Last shaft of an electric chain hoist: it takes torque from a gear and turns the chain wheel. Lengths count backward from the gear's front face.

- Gear: hexagon bore 22.1 across flats, 27.9 long, from 0. Its teeth push sideways with up to 4.4 kN at 10.
- Ball bearing 6205 (bore 25, width 15) from 28 to 43.
- Chain wheel in two halves: hexagon bore 22.1, 33.8 long together, from 43.
- Ball bearing 6204 (bore 20, width 14) from 77 to 91.
- A limit switch is driven from the front end by a 6 mm hexagon spindle that reaches 12 in.
- The gear must not creep forward. The case cover stands 17 in front of it.
- Chain pull 7.2 kN rated, 9 kN at most, at radius 25.5.
- Gear side runs in grease. 25 a year.

At 9 kN the shaft carries 9 x 25.5 = 230 N m. On the 22 mm core of the hexagons that is 110 MPa of shear. The chain adds about 109 N m of bending between the bearings and the overhung gear up to 56, in all 158 MPa. With the shear that makes some 250 MPa. Tempered 42CrMo4 bar takes that without hardening.

Two milled hexagons drive gear and chain wheel directly, with no keyways. Their corners are turned to 24.8, just under the 25 bearing seat between them, so the 6205 slides over the rear one. The gear goes on from the front, the bearings and wheel from the rear.

A groove 1.3 wide in front of the gear takes a 22 mm circlip. The end beyond it is 21.9 across, so the gear's bore passes. A socket broached 13 deep takes the switch spindle. The total length is 96.

The part in CadQuery (millimetres):

```python
"""Output shaft, along z from its front end; the gear's front face, from which the brief counts, lies at z = 5."""

import math
import cadquery as cq

TIGHT = 0.01
HEX_PLAY = 0.1
OUTPUT_SHAFT = [(21.9, 3.7), (21, 1.3), (24.8, 28, 22), (25 + TIGHT, 15), (24.8, 34, 22), (20 + TIGHT, 14)]
SPINDLE_D, SPINDLE_GRIP, SPINDLE_HOLE = 6, 12, 16


def hexagon(flats, z0, z1):
    return cq.Workplane("XY", origin=(0, 0, z0)).polygon(6, flats / math.cos(math.pi / 6)).extrude(z1 - z0)


def stations(steps):
    z = [0]
    for step in steps:
        z.append(z[-1] + step[1])
    return z


def turned(steps, edge=0.5):
    """A stepped round along z, chamfered at both ends, with flats on its hexagon steps."""
    z = stations(steps)
    points = [(step[0] / 2, height) for k, step in enumerate(steps) for height in z[k:k + 2]]
    body = (
        cq.Workplane("XZ")
        .polyline([(0, 0), *points, (0, z[-1])])
        .close()
        .revolve(360, (0, 0, 0), (0, 1, 0))
        .faces("<Z or >Z")
        .edges()
        .chamfer(edge)
    )
    for step, start in zip(steps, z):
        if len(step) > 2:
            d, length, flats = step
            ring = cq.Workplane("XY", origin=(0, 0, start)).circle(d).extrude(length)
            body = body.cut(ring.cut(hexagon(flats, start, start + length)))
    return body


def blind(d, depth):
    """A hole that ends in a drill's point."""
    return (
        cq.Workplane("XZ")
        .polyline([(0, 0), (d / 2, 0), (d / 2, depth), (0, depth + 0.3 * d)])
        .close()
        .revolve(360, (0, 0, 0), (0, 1, 0))
    )


result = (
    turned(OUTPUT_SHAFT)
    .cut(blind(SPINDLE_D, SPINDLE_HOLE))
    .cut(hexagon(SPINDLE_D + HEX_PLAY, 0, SPINDLE_GRIP + 1))  # drives the limit switch
)
```
